A sprung plate in a press tool slides up to 13 mm on four fixed guide pins, 60 times a minute in oil, and needs a wearing sleeve at each pin so that it cannot tilt and bend the punches. The pins measure 19.97 mm; the play wanted is 0.02 to 0.05 mm. The soft steel plate is 28 mm thick, with a 25 mm hole and, in its back, a recess 29 mm wide and 5 mm deep. The hole centres may miss the pins by about a hundredth of a millimetre, and nothing may stand out of the plate's face. A year's tools take 144 sleeves.

A sleeve pressed into the plate would copy the error of its hole, and a miss of 0.01 mm would use up two thirds of the 0.015 mm of play a side. I make the body 24.96 mm, 0.04 mm under the hole, and bond it in while the plate sits over its pins. The pins set the position and the compound fills the gap.

The bore is 20 mm, which gives 0.03 mm of play on the pin. O1, turned, hardened to 58 HRC and ground, resists wear from the sliding pin.

A head 28 mm wide and 5 mm thick sits in the back recess, so the sleeve cannot go through to the strip side if the bond lets go. The length is 27 mm, 1 mm short of the plate's face. The bore has 0.5 mm chamfers at both ends to lead the pin in, and the body has one at its leading end.

The part in CadQuery (millimetres):

```python
"""Pin bush."""

import cadquery as cq

PIN_D = 20
BUSH_D, BUSH_L, EDGE = 25, 27, 0.5
BUSH_HEAD_D, BUSH_BOND = 28, 0.04  # retaining compound sets each bush in line with its pin
HEAD_H = 5


def bore_profile(d, length, lead=EDGE):
    return [(d + 2 * lead, length), (d, length - lead), (d, EDGE), (d + 2 * EDGE, 0)]


BUSH_PROFILE = [
    (BUSH_HEAD_D, 0),
    (BUSH_HEAD_D, HEAD_H),
    (BUSH_D - BUSH_BOND, HEAD_H),
    (BUSH_D - BUSH_BOND, BUSH_L - EDGE),
    (BUSH_D - 2 * EDGE, BUSH_L),
]
profile = BUSH_PROFILE + bore_profile(PIN_D, BUSH_L)

result = (
    cq.Workplane("XZ")
    .polyline([(d / 2, z) for d, z in profile])
    .close()
    .revolve(360, (0, 0, 0), (0, 1, 0))
)
```
